- Keeps the stray field of a motor's brake coil away from a magnetic angle sensor.
- The brake ends 26 mm in front of the seat's floor; the sensor chip is about 13 mm behind that floor.
- Seat: flat floor of a 52 mm bore in an aluminium housing.
- A plastic carrier lies on top and clamps the shield with three M2.5 screws on a 42 mm circle, at 90, 210 and 340°.
- The shaft's end, 16 mm across, turns through the middle.
- No load beyond the clamping; up to about 100 °C, dry.
- 12,000 a year.

To draw a field aside the shield must be magnetic, which rules out aluminium and common stainless. Mild steel does it. I take galvanised DX51D strip, which needs no coating after stamping; the cut edges stay bare, which is acceptable in a dry space.

It is a flat disc 1 mm thick and 51.6 mm across, so it drops into the seat with 0.2 mm a side. The bore is 20 mm and leaves 2 mm round the turning shaft. I keep it that small because the field leaks through the hole, right in line with the sensor.

Three 2.9 mm holes follow the carrier's uneven screw pattern, so the carrier's screws hold the shield as well. Whether 1 mm is enough must be tested by reading the angle with the brake on and off.

The part in FreeCAD (millimetres):

```python
"""Encoder shield. Keeps the brake's stray field from the sensor."""

import math
import FreeCAD as App
import Part
from FreeCAD import Vector

CLEARANCE = {2.5: 2.9, 3: 3.4, 4: 4.5, 5: 5.5, 8: 8.5}
CARRIER_SEAT = 52
SHIELD_T, SHIELD_BORE, SHIELD_PLAY = 1, 20, 0.4
CARRIER_PCD = 42
CARRIER_SCREW = 2.5


def polar(radius, angle):
    return radius * math.cos(math.radians(angle)), radius * math.sin(math.radians(angle))


CARRIER_SCREWS = [polar(CARRIER_PCD / 2, a) for a in (90, 210, 340)]

shield = Part.makeCylinder((CARRIER_SEAT - SHIELD_PLAY) / 2, SHIELD_T)
holes = [Part.makeCylinder(SHIELD_BORE / 2, SHIELD_T + 2, Vector(0, 0, -1))]
for x, y in CARRIER_SCREWS:
    holes.append(Part.makeCylinder(CLEARANCE[CARRIER_SCREW] / 2, SHIELD_T + 2, Vector(x, y, -1)))

result = shield.cut(holes)
Part.show(result)
```
